A servo motor with a built-in brake needs its shaft. Positions run from the mounting face, minus toward the gearbox. A pinion with a 12 mm bore and a 4 × 4 × 20 key spans -49 to -25; it is only 2.7 mm thick over its keyway. A lip seal runs on 25 mm between -22 and -15. The two bearings, 25 mm bore, lie at -12 to 0 and 120 to 132. The brake hub, 30 mm bore with an 8 × 7 × 18 key, fills 18 to 40. The magnet rotor, 35 mm bore and up to 56 mm long, ends at 113. A resolver rotor with a 12 mm bore sits from 141 to 161. Both end pieces are held by M4 screws. The brake can put 20 N m through the pinion, which then pushes sideways with 1.8 kN, at up to 3,000 rpm. The wheel that it drives meshes with it from -48 to -34, so that push is centred at -41. Output is 1,600 a year.

Everything has to slide on in order, so the seats rise from the front in steps, 12, 25, 30 and 35, up to a 40 collar that stops the magnet rotor at 113. The rear bearing and the resolver go on from the other end.

The pinion's seat is the weak place. On the 9.5 left beside the key seat, 20 N m gives about 120 MPa of shear and the side load, 14 out from the key seat's inner end, about 300 MPa of bending, or some 360 together. That calls for 42CrMo4, not plain steel.

The fits differ with the job. Brake hub and magnet rotor get 0.04 of interference. The pinion gets only 0.012, because more would stretch its thin rim, and its key can carry the torque. The bearing seats are 25.012, and the resolver slips on.

The shaft is turned, its key seats are milled, the seal's land is hardened against wear, and all seats are ground. Each end has an M4 thread 11 deep.

The part in CadQuery (millimetres):

```python
"""Rotor shaft."""

import cadquery as cq

LEAD_IN = 0.5
LIGHT_PRESS = 0.012
PRESS = 0.04
BEARING_FIT = 0.012
GROUND_SLIP = 0.02
PITCH = {3: 0.5, 4: 0.7, 5: 0.8, 6: 1, 8: 1.25, 10: 1.5, 12: 1.75, 16: 1.5, 36: 1.5}  # M16 and M36 are fine threads
RUN_OUT = 2.5  # pitches drilled beyond a blind thread
THREAD = {"cover": 11, "post": 19, "cup": 10, "lid": 21, "forearm": 20, "zero": 8, "reducer": 17, "tie": 15, "hub": 16, "top plate": 10,
          "brake": 9, "resolver": 8, "shield": 11, "cap": 7, "lift": 13, "shaft end": 11, "tool": 18}
WHEEL_KEY = (8, 7, 4, 18)
HOUSING_Z = (12, 129)
REAR_SHIELD_Z = 141
SPIGOT_L = 4
STATOR_END = 113
MOTOR_BEARING, FRONT_BEARING_Z, REAR_BEARING_Z = (25, 47, 12), -12, 120  # 6005
BRAKE_L = 24
BRAKE_SEAT_D = 30
RESOLVER_L = 22
RESOLVER_RECESS = 2
ROTOR_SEAT_D, COLLAR_D, SHAFT_END_D = 35, 40, 12
PINION_Z = (-49, -25)
PINION_KEY = (4, 4, 2.5, 20)


def tap_drill(size):
    return round(size - PITCH[size] + 0.001, 1)


def tapped(size, start, depth):
    """Blind threads from start; depth carries the direction."""
    run_out = RUN_OUT * PITCH[size] * (1 if depth > 0 else -1)
    mouth = cq.Workplane("XY", origin=(0, 0, start))
    thread = mouth.circle(size / 2).extrude(depth)
    drill = cq.Workplane("XY", origin=(0, 0, start)).circle(tap_drill(size) / 2).extrude(depth + run_out)
    return thread.union(drill)


def key_plane(d, key, z):
    """The floor of a shaft's key seat, on its +x side."""
    return cq.Plane(origin=(d / 2 - key[2], 0, z), xDir=(0, 0, 1), normal=(1, 0, 0))


def key_seat(d, key, z):
    """For a key whose middle is at z."""
    return cq.Workplane(key_plane(d, key, z)).slot2D(key[3], key[0]).extrude(key[1])


def stepped(*steps):
    """A shaft's outline from (diameter, from, to) in rising z, with a lead-in at each outer corner."""
    points = [(0, steps[0][1])]
    for k, (d, low, high) in enumerate(steps):
        r = d / 2
        points += [(r - LEAD_IN, low), (r, low + LEAD_IN)] if k == 0 or steps[k - 1][0] < d - 2 * LEAD_IN else [(r, low)]
        points += [(r, high - LEAD_IN), (r - LEAD_IN, high)] if k == len(steps) - 1 or steps[k + 1][0] < d - 2 * LEAD_IN else [(r, high)]
    return [*points, (0, steps[-1][2])]


BRAKE_Z, FRONT_SHOULDER_Z = HOUSING_Z[0] + SPIGOT_L, FRONT_BEARING_Z + MOTOR_BEARING[2]
SHAFT_END_Z = REAR_SHIELD_Z + RESOLVER_L - RESOLVER_RECESS
ROTOR_SHAFT = [(SHAFT_END_D + LIGHT_PRESS, PINION_Z[0] + 0.5, PINION_Z[1]), (MOTOR_BEARING[0] + BEARING_FIT, PINION_Z[1], FRONT_SHOULDER_Z),
               (BRAKE_SEAT_D + PRESS, FRONT_SHOULDER_Z, BRAKE_Z + BRAKE_L),
               (ROTOR_SEAT_D + PRESS, BRAKE_Z + BRAKE_L, STATOR_END), (COLLAR_D, STATOR_END, STATOR_END + 4), (BRAKE_SEAT_D, STATOR_END + 4, REAR_BEARING_Z),
               (MOTOR_BEARING[0] + BEARING_FIT, REAR_BEARING_Z, REAR_SHIELD_Z), (SHAFT_END_D - GROUND_SLIP, REAR_SHIELD_Z, SHAFT_END_Z - 0.5)]
PINION_KEY_Z, BRAKE_KEY_Z = sum(PINION_Z) / 2, BRAKE_Z + BRAKE_L / 2

shaft = (
    cq.Workplane("XZ")
    .polyline(stepped(*ROTOR_SHAFT))
    .close()
    .revolve(360, (0, 0, 0), (0, 1, 0))
    .cut(key_seat(SHAFT_END_D, PINION_KEY, PINION_KEY_Z))
    .cut(key_seat(BRAKE_SEAT_D, WHEEL_KEY, BRAKE_KEY_Z))
    .cut(tapped(4, ROTOR_SHAFT[0][1], THREAD["shaft end"]))
    .cut(tapped(4, ROTOR_SHAFT[-1][2], -THREAD["shaft end"]))
)

result = shaft
```
